- Carries a dispensing head between two columns, 520 apart.
- Datum: middle of the rails' seating plane (right / up / ahead).
- Columns: 6.6 mm holes ±40 up, 14 and 53 behind; 4 mm pins ±42 up, 3.75 behind.
- Two rails, 15 wide, 518 long, ±29.5 up; nine M4 screws each, pitch 60.
- NEMA 23 motor behind, axis at 230: holes 47.14 square, pilot 38.1.
- Belt idler's carrier, 18 wide, from −258 to −219; slides 6 inward; M5 lock screw at −245. Its M5 axle, at −226, ends 4.4 behind.
- Home switch at −198, 1.2 down: M3, 19 apart; its lead goes back through the web near −166.
- Belt clamp behind the carriage: with the head in the middle, a key reaches its two M3 screws from above at −3 and 7, 25 ahead.
- The carriage crosses the upper and lower edges 27.5 to 34 ahead. A front cover starts at 37. No gap there over 12.
- Cable chain on top: M4 at −149, 27 and 41 behind. Its leads come up through the top near −192.
- Motor cover on the rear face: M3 at 183, ±20 up.
- Load: 110 N and 20 N m of twist; needle 370 below.
- 400 a year.

Twist matters most, because the needle hangs 370 below. A closed box resists it: 100 high and 63 deep, with 4 mm walls and an 8 mm web behind the rails. At midspan 20 N m turns it by about 0.00005 rad, or 0.02 mm at the needle. The openings for motor, idler and leads weaken the box near its ends, which this sum leaves out.

Extrusion in 6063-T6 gives the box, its M6 ports and two ribs in one section. The rails need better than an extruded face, so their seats and the ribs' flanks are milled together. Each rail is pushed against a flank and lies straight.

Lips at the upper and lower edges reach 26 ahead. They leave slots of 11 to the cover, which the carriage passes. That is within the 12 allowed, but a thin finger still enters: ISO 13857 asks for 100 between a slot of 10 to 12 and the danger, and here the carriage runs in the slot itself. Longer lips can't cure this, as the carriage is 6.5 thick there. The robot must therefore run only behind an interlocked guard that keeps hands off both slots. A pocket guides the idler's carrier.

The model, in CadQuery:

```python
"""Beam. From the brief's datum x runs right, y up and z ahead, so on the beam UP points ahead, DOWN behind and REAR up.

X_AXIS places it in the product, where y runs to the rear and z up.
"""

from math import radians, tan
import cadquery as cq

RIGHT = (1, 0, 0)
FRONT = (0, -1, 0)
BOTH = (-1, 1)
CORE = {3: 2.5, 4: 3.3, 5: 4.2, 6: 5.0, 8: 6.8}
DRILL_POINT = 118
EDGE_BREAK = 0.3
DOWEL_D = 4
DOWEL_L = 10
NEMA23_HOLES = 47.14
NEMA23_PILOT = 38.1
RAIL_W = 15
RAIL_PITCH = 60
SENSOR_HOLES = 19
AXIS_HALF = 260
RAIL_Y = 29.5
RAIL_SCREWS = 9
WEB_T, LAND = 8, 0.5
RIB_Y, RIB_TOP, RIB_HALF = (17, 22.5), 2.5, 198  # the ribs' milled flanks are the rails' datum
MOTOR_X, IDLER_X = 230, -226
SLIDER_X = (-258, -219)
SLIDER_W = 18
SLIDER_Z = -2
SLIDER_LOCK_X = -245
TAKE_UP = 1.5
SLIDER_FREE = 6  # with its lock screw out it goes so far, and the belt passes over the flanges
CLAMP_X = (MOTOR_X + IDLER_X) / 2  # clamp and flag stay equally clear of both pulleys
CLAMP_HOLES = [(s * 5, 25) for s in BOTH]  # x, z
HOME_AT = (-198, -1.2)
AXIS_CUTS = {  # x0, x1, y0, y1, corner radius
    "slider": (-AXIS_HALF - 3, SLIDER_X[1] + SLIDER_FREE + 1, -SLIDER_W / 2 - 0.05, SLIDER_W / 2 + 0.05, 3.5),
    "axle": (IDLER_X - TAKE_UP - 4, IDLER_X + SLIDER_FREE + 4, -4, 4, 3.5),
    "lead": (-175, -157, -5.2, 2.8, 3.5),
}
COLUMN_REAR = 530
BRIDGE_TOP = 595
RISER_HIGH = (501, 542)
BEAM_H, BEAM_DEPTH, BEAM_WALL, BEAM_LIP, BEAM_LIP_T = 100, 63, 4, 26, 2.5  # the lips leave slots of 11 to the cover; a thin finger still enters
X_AXIS = cq.Plane((0, COLUMN_REAR - BEAM_DEPTH, BRIDGE_TOP - BEAM_H / 2), RIGHT, FRONT)
BEAM_PORTS = [(s * 40, z) for s in BOTH for z in (-14, -53)]
BEAM_DOWELS = [(s * 42, (LAND - WEB_T) / 2) for s in BOTH]
BEAM_NOTCH, BEAM_EXIT = (190, 31), (-212, -172, 22)  # motor notch; cable slot
MOTOR_COVER_HOLES = [(x, s * 20) for x in (183, 281) for s in BOTH]
CHAIN_X = -125
CHAIN_Y = RISER_HIGH[0]
CHAIN_END_HOLES = [(24, s * 7) for s in BOTH]


def block(x0, x1, y0, y1, z0, z1):
    middle = ((x0 + x1) / 2, (y0 + y1) / 2, (z0 + z1) / 2)
    return cq.Workplane("XY", origin=middle).box(abs(x1 - x0), abs(y1 - y0), abs(z1 - z0))


def panel(x0, x1, y0, y1, radius, z0, z1):
    return block(x0, x1, y0, y1, z0, z1).edges("|Z").fillet(radius)


def point_of(d):
    return d / 2 / tan(radians(DRILL_POINT / 2))


RAIL_SEATS = [sorted((s * (RAIL_Y - RAIL_W / 2), s * (RAIL_Y + RAIL_W / 2 + 1))) for s in BOTH]  # the inner edge is the rail's datum
RIBS = [(RIB_Y[1], LAND), (RIB_Y[1], RIB_TOP), (RIB_Y[0], RIB_TOP, 0.5), (RIB_Y[0], LAND, 0.4)]


def machine_axis(body, half):
    """Rail seats, motor seat, idler pocket and home switch holes in the web of a belt axis."""
    for y0, y1 in RAIL_SEATS:
        body = body.cut(block(-half, half, y0, y1, 0, RIB_TOP))
    for s in BOTH:
        body = body.cut(block(s * RIB_HALF, s * half, -RAIL_Y, RAIL_Y, LAND, RIB_TOP))
    land = cq.Workplane("XY", origin=(0, 0, LAND))
    motor = cq.Workplane("XY", origin=(MOTOR_X, 0, LAND))
    through = -(WEB_T + LAND)
    body = body.cut(land.rarray(RAIL_PITCH, 2 * RAIL_Y, RAIL_SCREWS, 2).circle(4 / 2).extrude(through))
    body = body.cut(motor.rarray(NEMA23_HOLES, NEMA23_HOLES, 2, 2).circle(4 / 2).extrude(through))
    body = body.cut(motor.circle((NEMA23_PILOT + 0.1) / 2).extrude(through))
    body = body.cut(panel(*AXIS_CUTS["slider"], SLIDER_Z, LAND))
    body = body.cut(panel(*AXIS_CUTS["axle"], -WEB_T, LAND))
    body = body.cut(panel(*AXIS_CUTS["lead"], -WEB_T, LAND))
    lock = cq.Workplane("XY", origin=(SLIDER_LOCK_X, 0, SLIDER_Z))
    body = body.cut(lock.circle(5 / 2).extrude(-(WEB_T + SLIDER_Z)))
    home = [(HOME_AT[0] + s * SENSOR_HOLES / 2, HOME_AT[1]) for s in BOTH]
    return body.cut(land.pushPoints(home).circle(3 / 2).extrude(through))


def beam_profile():
    half = BEAM_H / 2
    # y, z and the corner's radius, if any
    corners = [(half, -BEAM_DEPTH, 2), (half, BEAM_LIP, 1), (half - BEAM_LIP_T, BEAM_LIP, 1), (half - BEAM_LIP_T, LAND, 1), *RIBS]
    corners += [(-y, *rest) for y, *rest in reversed(corners)]
    body = cq.Workplane("YZ").polyline([c[:2] for c in corners]).close().extrude(AXIS_HALF, both=True)
    for y, z, *radius in corners:
        if radius:
            body = body.edges(cq.selectors.NearestToPointSelector((0, y, z))).fillet(radius[0])
    body = body.faces("|X").edges().chamfer(EDGE_BREAK)

    # screw ports at the thread's core size, open toward the middle; their roots fill the cavity's corners
    cavity = block(-AXIS_HALF, AXIS_HALF, BEAM_WALL - half, half - BEAM_WALL, BEAM_WALL - BEAM_DEPTH, -WEB_T)
    core = CORE[6] / 2
    r = core + 3.8
    bores = []
    for (y, z), angle in zip(BEAM_PORTS, (-45, 45, -135, 135)):
        port = cq.Workplane("YZ", origin=(0, y, z)).transformed(rotate=(0, 0, angle))
        cavity = cavity.cut(
            port.moveTo(-1.5 * r, -r)
            .lineTo(0, -r)
            .threePointArc((r, 0), (0, r))
            .lineTo(-1.5 * r, r)
            .close()
            .extrude(AXIS_HALF, both=True)
        )
        bores.append(port.circle(core).extrude(AXIS_HALF, both=True))
        bores.append(port.center((r + 0.2) / 2, 0).rect(r + 0.2, core).extrude(AXIS_HALF, both=True))
    body = body.cut(cavity)
    for bore in bores:
        body = body.cut(bore)
    return body


CHAIN_FOOT_HOLES = [(CHAIN_X - x, CHAIN_Y + y, BRIDGE_TOP) for x, y in CHAIN_END_HOLES]
CHAIN_DEPTH = X_AXIS.origin.y - CHAIN_Y
KEY_NOTCH = (CLAMP_HOLES[0][1] - 2.5, BEAM_LIP + 6)  # to the belt clamp, with the head in the middle

beam = machine_axis(beam_profile(), AXIS_HALF)

for s in BOTH:
    end = cq.Workplane("YZ", origin=(s * AXIS_HALF, 0, 0))
    depth = DOWEL_L / 2 + 2
    beam = beam.cut(end.pushPoints(BEAM_PORTS).circle(6 / 2).extrude(-s * 19))
    beam = beam.cut(end.pushPoints(BEAM_DOWELS).circle(DOWEL_D / 2).extrude(-s * depth))
    for y, z in BEAM_DOWELS:
        bottom = cq.Vector(s * (AXIS_HALF - depth), y, z)
        beam = beam.cut(cq.Solid.makeCone(DOWEL_D / 2, 0, point_of(DOWEL_D), bottom, cq.Vector(-s, 0, 0)))

beam = beam.cut(panel(BEAM_NOTCH[0], AXIS_HALF + 12, -BEAM_NOTCH[1], BEAM_NOTCH[1], 6, -BEAM_DEPTH, BEAM_WALL - BEAM_DEPTH))
beam = beam.cut(
    block(
        *BEAM_EXIT[:2],
        BEAM_H / 2 - BEAM_WALL,
        BEAM_H / 2,
        CHAIN_DEPTH - BEAM_EXIT[2] / 2,
        CHAIN_DEPTH + BEAM_EXIT[2] / 2,
    )
    .edges("|Y")
    .fillet(6)
)

rear = cq.Workplane("XZ", origin=(0, BEAM_H / 2, 0))
beam = beam.cut(
    rear.pushPoints([(CLAMP_X + x, sum(KEY_NOTCH) / 2) for x, _ in CLAMP_HOLES])
    .slot2D(KEY_NOTCH[1] - KEY_NOTCH[0], 5, 90)
    .extrude(BEAM_LIP_T)
)
chain_foot = [X_AXIS.toLocalCoords(cq.Vector(*p)) for p in CHAIN_FOOT_HOLES]
beam = beam.cut(rear.pushPoints([(p.x, p.z) for p in chain_foot]).circle(4 / 2).extrude(BEAM_WALL))
beam = beam.cut(
    cq.Workplane("XY", origin=(0, 0, -BEAM_DEPTH))
    .pushPoints([(x, y) for x, y in MOTOR_COVER_HOLES if x < AXIS_HALF])
    .circle(3 / 2)
    .extrude(BEAM_WALL)
)

result = beam
```
